Pins are gauged for length while they stand on a 3 mm track. This piece backs the track from below and carries the gauge head's stop. Distances are outward from the dial's axis; heights are from the track's underside.

- The gauge presses at 152 mm. Allow for 121 N, the cylinder's full thrust, in a jam.
- The support is a column, 36 mm wide, with its front face at 195 mm. It has a seat 2 mm deep from height 0 down to -28, and M6 screws from behind at -7 and -21.
- The track ends at 168 mm.
- An 8 mm stop rod comes down at 176 mm. Its end moves from +14 to -11 and must never leave its bore. The stop there must be adjustable from below with the head in place.
- The head comes down to +48. The dial, out to 160 mm, must lift out freely.

Two a year.

Length is read against this piece, so stiffness comes first. It is a short steel cantilever, 24 mm wide and 28 mm deep at the column. 121 N at 43 mm from the column's face gives 5.2 N m and under 2 MPa, and it bends by less than a thousandth of a millimetre. Towards its front end at 140 mm, where the moment fades, the depth falls to 14 mm.

The back fills the column's 2 mm seat, whose lower edge carries the downward load. The two M6 screws hold the piece against tilting.

Behind the track a heel rises to +20, starting at 169 mm: 1 mm off the track and 9 mm outside the dial. The rod's 8.5 mm bore runs from there down to -16, so the rod's end is always at least 6 mm inside. Below it, 12 mm of M5 thread takes a set screw from underneath, with a lock nut.

I mill it from C45 and blacken it.

The model, in CadQuery:

```python
"""Anvil. Backs the track under the probe; its heel holds the head's stop."""

import cadquery as cq

TRACK_OUT = 168
COLUMN_Y = 195
ROD_Y = 176
ANVIL_W, ANVIL_H, ANVIL_FRONT, ANVIL_SEAT, ANVIL_BOLTS, ANVIL_THREAD = 24, 28, 140, 2, (7, 21), 10
HEEL_FRONT, HEEL_BACK, HEEL_H = TRACK_OUT + 1, COLUMN_Y - 0.5, 20
STOP_BORE = 8.5
STOP_THREAD = 12
PITCH = {3: 0.5, 4: 0.7, 5: 0.8, 6: 1, 8: 1.25, 10: 1.5}
LEAD_IN = 0.5


def tap(body, plane, points, d, depth):
    """A blind thread, with its core hole three pitches deeper."""
    return (
        body.copyWorkplane(plane)
        .pushPoints(points)
        .hole(d, depth)
        .pushPoints(points)
        .hole(round(d - PITCH[d] + 0.01, 1), depth + 3 * PITCH[d])
    )


ANVIL_BACK = COLUMN_Y + ANVIL_SEAT
ANVIL_HOLES = [(-z, 0) for z in ANVIL_BOLTS]

side = [(ANVIL_FRONT, 0), (ANVIL_FRONT, -ANVIL_H / 2), (TRACK_OUT, -ANVIL_H), (ANVIL_BACK, -ANVIL_H), (ANVIL_BACK, 0)]
heel = cq.Workplane("XY", origin=(0, HEEL_FRONT, 0)).box(
    ANVIL_W, HEEL_BACK - HEEL_FRONT, HEEL_H, centered=(True, False, False)
)
anvil = cq.Workplane("YZ").polyline(side).close().extrude(ANVIL_W / 2, both=True).union(heel)
anvil = tap(anvil, cq.Workplane("ZX", origin=(0, ANVIL_BACK, 0)), ANVIL_HOLES, 6, ANVIL_THREAD)
anvil = (
    anvil.copyWorkplane(cq.Workplane("XY", origin=(0, 0, HEEL_H)))
    .pushPoints([(0, ROD_Y)])
    .hole(STOP_BORE, HEEL_H + ANVIL_H - STOP_THREAD)
    .faces(">Z")
    .edges("%CIRCLE")
    .chamfer(LEAD_IN)
)
anvil = (
    anvil.copyWorkplane(cq.Workplane("XY", origin=(0, 0, -ANVIL_H)))
    .pushPoints([(0, ROD_Y)])
    .circle(5 / 2)
    .cutBlind(STOP_THREAD)
)

result = anvil
```
